In each half of a small stepper motor, magnetic flux passes between a steel cup and a yoke through interleaved poles round the rotor. You're designing the yoke. Two identical ones sit back to back in the motor's middle plane, one turned over about X, and must locate each other. That makes 600,000 a year.

Heights are from the middle plane, angles from +X.
- Cup: mouth 38.40 ±0.035 mm, to be gripped firmly; rim slots 3.2 mm wide and 0.9 mm deep at 90 and 270 degrees; inner bottom at 5.9 mm.
- Cup's poles: 12, on a 21 mm bore, the first at 3.75 degrees, 3.1 mm wide at the root and 1.0 mm at the tip, 0.8 mm thick. Yours stand midway between them.
- Bobbin: underside at 0.8 mm; bore radius 11.55 mm at the top and 11.6 mm near the underside, where a 0.5 mm chamfer opens it to 12.1 mm.
- Terminal block: passes through the yoke's rim along +X, from y = -0.05 to -9.5 mm, outward from 16.5 mm radius.

The magnet sends about 39 microwebers through each coil.

Twelve poles share 39 microwebers, or 3.25 each. A root of 3.1 x 0.8 mm carries that at 1.3 T, which mild steel takes. So the yoke is stamped from 0.8 mm galvanised sheet, with the poles bent up out of its own centre and a small relief beside each root.

The poles stand at 18.75 degrees and every 30 after that, midway between the cup's. They taper to 1.0 mm, which leaves a nearly even gap of about 0.6 mm to their neighbours, and at 5.7 mm high they end 0.2 mm below the level of the cup's inner bottom.

The rim is 38.48 ±0.035 mm, so the press fit is 0.01 mm tight at the least and 0.15 mm at the most. Two 3.0 mm keys in the cup's slots set the angle.

A half-sheared 2.0 mm peg stands at 120 degrees and a 2.03 mm hole at -120. Turning one yoke over brings each peg to the other's hole. A notch clears the terminal block by 0.15 mm.

The model, in CadQuery:

```python
"""Inner yoke."""

import math

import cadquery as cq

SHEET = 0.8
CAN_D = 40.0
PEG_H = 0.3
KEY_W, KEY_ANGLES = 3.0, (90, 270)  # inner yokes' keys in the cups' rims
YOKE_GRIP = 0.08  # on the diameter: a cup's mouth, sized on the restrike punch, is drawn round and tight on its inner yoke
DOWEL_R, DOWEL_ANGLE, DOWEL_D, DOWEL_PLAY = 15.7, 120, 2.0, 0.03  # each inner yoke's half-sheared peg sits in the other's hole
ROOM = 0.15
INSET = 0.05  # an edge that stays just behind another
CLAWS = 12
CLAW_ANGLE = 360 / CLAWS / 8  # a half that is turned over then stands one step off the other
BORE_R = 10.5
CLAW_H, CLAW_ROOT_W, CLAW_TIP_W, CLAW_BEND_R, CLAW_RELIEF = 5.7, 3.1, 1.0, 0.65, 0.3
CLAW_FOOT_R = BORE_R + SHEET + CLAW_BEND_R
BLOCK_W, BLOCK_END, BLOCK_CORNER = 9.5, 30.8, 0.4
BLOCK_ROOT_R = 16.5


def polar(radius, angle):
    return radius * math.cos(math.radians(angle)), radius * math.sin(math.radians(angle))


def claw_window(first_angle):
    """The opening in a yoke out of which its claws are bent, with a relief beside each root."""
    corners = [(CLAW_FOOT_R + CLAW_RELIEF, -1), (CLAW_FOOT_R, -1), (CLAW_FOOT_R, 1), (CLAW_FOOT_R + CLAW_RELIEF, 1)]
    points = []
    for k in range(CLAWS):
        c, s = polar(1, first_angle + k * 360 / CLAWS)
        for x, side in corners:
            y = side * CLAW_ROOT_W / 2
            points.append((x * c - y * s, x * s + y * c))
    return cq.Workplane("XY").polyline(points).close().extrude(SHEET)


def claw():
    """One tapered pole on +X, bent up from a sheet that lies on z = 0."""
    knee = SHEET + CLAW_BEND_R
    quarter = cq.Workplane("XY").box(knee, CLAW_ROOT_W, knee, centered=(False, True, False)).translate((BORE_R, 0, 0))
    bend = (
        cq.Workplane("XZ", origin=(CLAW_FOOT_R, 0, knee))
        .circle(knee)
        .circle(CLAW_BEND_R)
        .extrude(CLAW_ROOT_W / 2, both=True)
        .intersect(quarter)
    )
    blade = (
        cq.Workplane("YZ", origin=(BORE_R, 0, 0))
        .polyline([(-CLAW_ROOT_W / 2, knee), (CLAW_ROOT_W / 2, knee), (CLAW_TIP_W / 2, CLAW_H), (-CLAW_TIP_W / 2, CLAW_H)])
        .close()
        .extrude(SHEET)
    )
    return bend.union(blade)


def block_notch(room=0.0):
    """The terminal block seen along the shaft, with that room all round, as deep as the sheet."""
    root_r = BLOCK_ROOT_R - room
    end = BLOCK_END + room
    top = room - INSET
    bottom = -BLOCK_W - room
    return (
        cq.Workplane("XY")
        .moveTo(math.sqrt(root_r**2 - top**2), top)
        .lineTo(end, top)
        .lineTo(end, bottom)
        .lineTo(math.sqrt(root_r**2 - bottom**2), bottom)
        .threePointArc(polar(root_r, -15), (math.sqrt(root_r**2 - top**2), top))
        .close()
        .extrude(SHEET)
        .edges("|Z")
        .fillet(BLOCK_CORNER)
    )


def yoke_blank():
    """A disc with two keys, and a notch for the terminal block."""
    blank = cq.Workplane("XY").circle(CAN_D / 2 - SHEET + YOKE_GRIP / 2).extrude(SHEET)
    key = cq.Workplane("XY").box(CAN_D / 2 - INSET, KEY_W, SHEET, centered=(False, True, False))
    for a in KEY_ANGLES:
        blank = blank.union(key.rotate((0, 0, 0), (0, 0, 1), a))
    return blank.cut(block_notch(ROOM))


first = CLAW_ANGLE + 180 / CLAWS
yoke = yoke_blank().cut(claw_window(first))
pole = claw()
for k in range(CLAWS):
    yoke = yoke.union(pole.rotate((0, 0, 0), (0, 0, 1), first + k * 360 / CLAWS))

peg = cq.Workplane("XY").center(*polar(DOWEL_R, DOWEL_ANGLE)).circle(DOWEL_D / 2).extrude(PEG_H)
hole = cq.Workplane("XY").center(*polar(DOWEL_R, -DOWEL_ANGLE)).circle((DOWEL_D + DOWEL_PLAY) / 2).extrude(SHEET)
yoke = (
    yoke.union(peg.translate((0, 0, -PEG_H)))
    .cut(peg.translate((0, 0, SHEET - PEG_H)))
    .cut(hole)
)

result = yoke
```
